When a lifting gripper is set down, its two 5 mm ropes go slack and can climb out of their sheaves at the arm's tip. Something has to stop them there.

From the sheaves' common axis: both sheaves are 131 mm across and sit 34 mm either side of the arm's middle. The arm's walls are 4 mm thick and 140 mm apart over their outer faces; they can be drilled to suit. A 2 mm bracket cheek lies against each wall outside, with a 5.5 mm hole 73 mm from the axis, toward the tip and level with it. The bracket should be held there as well. A cover closes the arm 81 mm from the axis.

Loads are light: a slack rope, and on the bracket a hanging hose and the sideways push of the loaded ropes, about 100 N when they are pulled 5° aslant. 60 a year.

One plain rod across the arm guards both ropes. It lies on the line of the bracket's holes, 73 mm from the sheave axis. At 10 mm diameter it leaves 73 − 5 − 65.5 = 2.5 mm to the rims, half a rope's thickness, so a rope can't get through. The cover behind stays 3 mm away.

The rod is 140 mm long, flush with the outside of both walls. It rests in holes in the walls, and the cheeks shut it in, so it needs no shoulder or clip. An M5 thread 13 mm deep in each end takes the screw that also holds the cheek.

Bright bar already has the right diameter, so the lathe only faces, chamfers and taps the ends. Free-cutting steel makes the small blind threads easy, and zinc plating protects it.

The model, in CadQuery:

```python
"""Tip keeper. Lies in both walls of the arm, between the cheeks of the tip bracket, and keeps slack ropes in their grooves.
Here z is the rod's own axis, 73 mm from the sheaves' axis and parallel to it, and z = 0 is the middle of the arm."""

import math
import cadquery as cq

M5 = (5, 0.8, 4.2)  # d, pitch, core


def blind(start, thread, depth):
    """A tapped hole from z = start upward, ending in the drill's point."""
    d, pitch, core = thread
    drilled = start + depth + 3 * pitch
    point = core / 2 / math.tan(math.radians(59))
    return (
        cq.Workplane("XZ")
        .polyline([
            (0, start),
            (d / 2, start),
            (d / 2, start + depth),
            (core / 2, start + depth),
            (core / 2, drilled),
            (0, drilled + point),
        ])
        .close()
        .revolve(360, (0, 0, 0), (0, 1, 0))
    )


ARM_W = 140
KEEPER_D = 10
KEEPER_THREAD = 13

hole = blind(-ARM_W / 2, M5, KEEPER_THREAD)

result = (
    cq.Workplane("XY")
    .cylinder(ARM_W, KEEPER_D / 2)
    .faces("|Z")
    .edges()
    .chamfer(0.5)
    .cut(hole)
    .cut(hole.mirror("XY"))
)
```
